A servo's case must be joined to a flat limb plate that lies 6 mm above the case's face, level with the servo's horn. This piece fills the gap. With the servo axis as datum and y toward its tail, the case is 26 mm wide and ends at y = 38. It has M2.5 threads at (0, 21) and (±9.5, 35), through which screws clamp plate and spacer with 700 N each. The plate is 1.5 mm thick and 28 mm wide; it ends in a point at y = 15, with shoulders at y = 25, and has 3.8 mm locating holes at (±10, 30). The joint passes the servo's stall torque of 2.5 N m, on a case that reaches 70 °C, without working loose. A robot has eight such joints and 400 robots are built a year, so 3,200 are needed.

The screws must stay tight on a 70 °C case. A plastic spacer would creep and lose the clamping force, so it is metal. At 3,200 a year a die pays, and A380 casts well in thin sections.

Three screws at 700 N hold by friction alone: 700 × 0.15 × 30.5 mm, the sum of their distances from their common centre, gives 3.2 N m against 2.5.

The outline follows the plate's point and the case's 26 mm width, so nothing stands out beside the limb. A pocket from the case side leaves a 2 mm roof, an outer wall and solid metal round each screw. All sides have draft, and the screw holes are cored with a taper from the open side, down to 2.7 mm at the plate.

Two tapered pegs, 3.4 mm at the root and as high as the plate is thick, hold the plate in place while the screws go in.

The part in build123d (millimetres):

```python
"""Plate spacer. Lifts a link plate to the level of the horn; its pegs locate the plate. Being of metal, it keeps the screws' 700 N on a hot servo, and the three hold 3.2 N m."""

from math import radians, tan
from build123d import *

Z = Vector(0, 0, 1)
BASE = (Align.CENTER, Align.CENTER, Align.MIN)
T = 1.5  # bracket sheet, and its inside bend radius
M25_CLOSE = 2.7
SERVO_SIDE, SERVO_FACE = 13, 23.5  # from the axis to the long sides and the near end; half the depth
SERVO_TAIL = 38
HORN_FACE = 29.5
LUG_X = 9.5
LUG_MID = 21
LUG_FAR = 35
FAR_LUGS = [(-LUG_X, LUG_FAR), (LUG_X, LUG_FAR)]
PLATE_LUGS = [(0, LUG_MID), *FAR_LUGS]
PEGS, PEG_D = [(-10, 30), (10, 30)], 3.4
SPACER_WALL, SPACER_BOSS, CAST_DRAFT, CORE_DRAFT = 2, 7, 2, 5  # die-cast: draft outside and on cores


def outline(*corners):
    """A face through corners (x, y), or (x, y, radius) where it is rounded."""
    with BuildSketch() as face:
        Polygon(*[corner[:2] for corner in corners], align=None)
        for x, y, radius in (corner for corner in corners if len(corner) > 2):
            fillet(face.vertices().sort_by_distance((x, y, 0))[0], radius)
    return face.sketch


def both_sides(*half):
    """An outline that is symmetric about its y axis."""
    return outline(*half, *[(-x, *rest) for x, *rest in reversed(half) if x])


SPACER_T = HORN_FACE - SERVO_FACE


def spacer_form():
    with BuildPart() as form:
        extrude(both_sides((0, 15.5, 4), (SERVO_SIDE, 25.5, 3), (SERVO_SIDE, SERVO_TAIL + 0.5, 3)), SPACER_T, taper=CAST_DRAFT)
        with Locations(*[(x, y, SPACER_T) for x, y in PEGS]):
            Cone(PEG_D / 2, PEG_D / 2 - T * tan(radians(CORE_DRAFT)), T, align=BASE)
        chamfer(form.edges().group_by(Axis.Z)[-1], 0.3)
    return form.part


def spacer_hollow():
    with BuildPart() as hollow:  # a pocket between the three bosses, and their cored holes
        side, near, far = SERVO_SIDE - SPACER_WALL - 1, LUG_MID + SPACER_BOSS / 2, LUG_FAR - SPACER_BOSS / 2
        bay, tail = LUG_X - SPACER_BOSS / 2, SERVO_TAIL - SPACER_WALL
        for half, start, end in ((side, near + 1.5, far), (bay, near, tail)):
            extrude(both_sides((half, start, 2), (half, end, 2)), SPACER_T - SPACER_WALL, dir=Z, taper=CORE_DRAFT)
        chamfer(hollow.edges().group_by(Axis.Z)[-1], 0.5)
        with Locations(*PLATE_LUGS):
            Cone(M25_CLOSE / 2 + SPACER_T * tan(radians(CORE_DRAFT - 1)), M25_CLOSE / 2, SPACER_T, align=BASE)
    return hollow.part


with BuildPart() as spacer:
    add(spacer_form())
    add(spacer_hollow(), mode=Mode.SUBTRACT)

result = spacer.part
```
